Each finger's air line has a small quarter-turn tap, worked by the user's sound hand. Design its turning part; 100,000 a year.

Origin: centre of the tap's body, z along the turning axis, y along the air line. The body is 9 across and 10 high, with a 6 mm bore through it along z and 1.8 mm air passages along y. From z = 3 to 5 its wall is cut away over 135 degrees, starting at 67.5 degrees from x; this sets the 90 degrees of travel.

A greased silicone sleeve, 6.3 outside and 4.6 long, turns with your part and seals the passages. A separate cap closes the body from below and is welded to your part; its 5.7 mm collar reaches up the bore to z = -3.3, and has a 3.2 mm hole, 1.85 deep, from above. Body and cap are acetal. Turning takes about 0.02 N m. Nothing may sweep beyond 12.5 mm from the axis, or it hits the next tap. The user must see at a glance whether air is on.

A handle that lies along the tube when air is on answers the last point without any marking. It is 24 mm long, inside the 12.5 mm sweep, so a fingertip pushes with 0.02 / 0.012 = 1.7 N.

Acetal welds to the acetal cap and moulds accurately. In an acetal body it squeaks and wears if it runs dry, so the journal is greased along with the sleeve. Below the handle a 5.7 mm journal runs in the 6 mm bore. The shank under it is 4.2 mm across with two flats 3.6 mm apart; they drive the sleeve, which a round shank could slip inside. A 1.8 mm cross bore carries the air and leaves 0.9 mm on each side.

A lug 45 degrees wide moves in the body's 135-degree gap, which leaves the 90 degrees of travel. At the bottom a 3 mm pin takes the welded cap.

The hub is cored from above by a 2.8 mm hole, to keep it from sinking. The mould parts under the handle, so no seam crosses the sealing shank.

The model, in build123d:

```python
"""Valve lever."""

import math
from build123d import *

RIB_DRAFT = 0.5
DOWN = (Align.CENTER, Align.CENTER, Align.MAX)
VALVE_D = 9
VALVE_H = 10
COCK_D = 6
LEVER_L = 24
LEVER_T = 3
STOP_LUG, STOP_H, VALVE_BORE, VALVE_PLAY, CAP_PIN = 45, 2, 1.8, 0.15, 3
JOURNAL_D, SHANK_D, SHANK_FLATS, SHANK_L = COCK_D - 2 * VALVE_PLAY, 4.2, 3.6, 6.6


def across(y=0, x=0, z=0):
    """A sketch plane square to Y; extruding it goes toward +Y."""
    return Plane((x, y, z), x_dir=(1, 0, 0), z_dir=(0, 1, 0))


def cone(r0, r1, length, at=Plane.XY):
    return Solid.make_cone(r0, r1, length, at) if r0 != r1 else Solid.make_cylinder(r0, length, at)


def grown(r, length, at, draft=RIB_DRAFT):
    """A boss or a core pin of radius r at its free end, which widens by its draft."""
    return cone(r, r + length * math.tan(math.radians(draft)), length, at)


def sector(start, angle, radius, low, high):
    return Rot(0, 0, start) * Solid.make_cylinder(radius, high - low, Plane((0, 0, low)), angle)


def plug_bore():
    return grown(VALVE_BORE / 2 - 0.04, 40, across(-COCK_D / 2 - 1), 0.6)


def shank(less=0.0):
    """The lever's shank; its flats turn the sleeve."""
    with BuildPart() as form:
        with BuildSketch(Plane.XY.offset(SHANK_L / 2)):
            Circle(SHANK_D / 2 + 0.03 - less)
            Rectangle(SHANK_FLATS + 0.06 - 2 * less, 2 * SHANK_D, mode=Mode.INTERSECT)
        extrude(amount=-SHANK_L, taper=0.55)
    return form.part


top = VALVE_H / 2 + VALVE_PLAY
with BuildPart() as lever:
    with BuildSketch(Plane.XY.offset(top)):
        Circle(VALVE_D / 2 + 0.3)
        SlotOverall(LEVER_L, 3.8, rotation=90)
    extrude(amount=LEVER_T, taper=4)
    add(cone(JOURNAL_D / 2, JOURNAL_D / 2, top - SHANK_L / 2, Plane((0, 0, SHANK_L / 2))))
    add(shank())
    with Locations((0, 0, -SHANK_L / 2)):
        Cylinder(CAP_PIN / 2, top - SHANK_L / 2 - 0.2, align=DOWN)
    add(sector(90 - STOP_LUG / 2, STOP_LUG, VALVE_D / 2 - 0.1, top - STOP_H, top))
    add(plug_bore(), mode=Mode.SUBTRACT)
    add(grown(1.4, 7, Plane((0, 0, SHANK_L / 2 + 1.2)), 2), mode=Mode.SUBTRACT)

result = lever.part
```
